Indoor robot car, smooth floors: the drive wheels need a tyre that grips and is fitted without glue.

- Rim: seat 49 mm in diameter and 23.4 mm wide, between two flanges 52 mm in diameter and 1.3 mm thick.
- Rolling diameter 66 mm, set by the axle's height. Width no more than the rim's 26 mm.
- Carries 4 N and passes on 0.13 N m, the most that the floor's grip allows, without turning on the rim.
- Mass at most 20 g.
- It is pulled over a flange by hand and must stay on when the wheel is pushed sideways.
- 40,000 a year.

The mass limit rules out a solid ring. Between seat and tread it would be about 40 cm³, nearly 40 g. A hollow casing with a 2.4 mm wall needs about 16 cm³.

The beads are 2.5 mm wide with a 47.5 mm bore, so the seat stretches them by 3%. At a modulus of about 5 MPa this gives 1.8 N of tension, or 11 N of pressure round the seat. With a friction of 0.6 it holds 11 × 0.6 × 0.0245 = 0.16 N m, more than is asked. Going over the flange takes a stretch of under 10%, easy for TPE, and the flanges then hold the beads sideways.

Thirty chevron grooves 1 mm deep and six ring grooves 0.7 mm deep form the tread. At the thinnest, about 1.3 mm of wall remains under them.

Segments form the tread in the mould. The casing is moulded round a mandrel and peeled off it while warm.

The model, in CadQuery:

```python
"""Tyre."""

import cadquery as cq

WHEEL_D = 66
WHEEL_W = 26
RIM_D = 52
FLANGE_T = 1.3
SEAT_D = 49
CROWN_DROP, TREAD_W, SIDEWALL_D, TYRE_WALL, BEAD_W, TYRE_STRETCH = 0.5, 21, 61, 2.4, 2.5, 1.5
BLOCKS, CROSS_GROOVE, CHEVRON = 30, (1.3, 1), (2.2, 4.6)  # groove width and depth; the V's reach and half width
RING_GROOVES, RING_PITCH, RING_GROOVE = 6, 3.1, (1, 0.7)


def under_tread(depth):
    """All that lies deeper than depth under the tread."""
    r, half = WHEEL_D / 2 - depth, WHEEL_W / 2 + 1
    edge = r - CROWN_DROP * (half - CHEVRON[1]) / (TREAD_W / 2 - CHEVRON[1])
    return (
        cq.Workplane("XZ")
        .polyline([(0, -half), (edge, -half), (r, -CHEVRON[1]), (r, CHEVRON[1]), (edge, half), (0, half)])
        .close()
        .revolve(360, (0, 0, 0), (0, 1, 0))
    )


r, side, bead_r = WHEEL_D / 2, WHEEL_W / 2, (SEAT_D - TYRE_STRETCH) / 2
(groove_w, groove_depth), (reach, v_half) = CROSS_GROOVE, CHEVRON

path = [(0, -side), (0, -v_half), (-reach, 0), (0, v_half), (0, side)]
cross_groove = (
    cq.Workplane("YZ")
    .workplane(offset=SIDEWALL_D / 2)
    .polyline([(y + groove_w / 2, z) for y, z in path] + [(y - groove_w / 2, z) for y, z in reversed(path)])
    .close()
    .extrude(r - SIDEWALL_D / 2 + 1)
    .cut(under_tread(groove_depth))
)
cross_grooves = cq.Workplane("XY").polarArray(0, 180 / BLOCKS, 360, BLOCKS).eachpoint(cross_groove.val())

ring_grooves = (
    cq.Workplane("XY")
    .pushPoints([(0, 0, RING_PITCH * (k - (RING_GROOVES - 1) / 2)) for k in range(RING_GROOVES)])
    .cylinder(RING_GROOVE[0], r + 1)
    .cut(under_tread(RING_GROOVE[1]))
)

# a hollow casing whose beads sit behind the rim's flanges
bead_z = side - FLANGE_T - BEAD_W
cavity = (
    cq.Workplane("XZ")
    .moveTo(r - TYRE_WALL, 0)
    .lineTo(r - TYRE_WALL, v_half)
    .tangentArcPoint((r - TYRE_WALL - CROWN_DROP, TREAD_W / 2 - 0.5), relative=False)
    .tangentArcPoint((SIDEWALL_D / 2 - TYRE_WALL / 2, side - TYRE_WALL), relative=False)
    .lineTo(RIM_D / 2, bead_z)
    .lineTo(0, bead_z)
    .lineTo(0, 0)
    .close()
    .revolve(360, (0, 0, 0), (0, 1, 0))
)
casing = (
    cq.Workplane("XZ")
    .moveTo(r, 0)
    .lineTo(r, v_half)
    .tangentArcPoint((r - CROWN_DROP, TREAD_W / 2), relative=False)
    .tangentArcPoint((SIDEWALL_D / 2, side), relative=False)
    .lineTo(RIM_D / 2 + 0.5, side)
    .lineTo(RIM_D / 2, side - 0.5)
    .lineTo(RIM_D / 2, side - FLANGE_T + 0.1)
    .lineTo(bead_r, side - FLANGE_T)
    .lineTo(bead_r, 0)
    .close()
    .revolve(360, (0, 0, 0), (0, 1, 0))
    .cut(cavity)
    .mirror("XY", union=True)
)

result = casing.cut(ring_grooves).cut(cross_grooves)
```
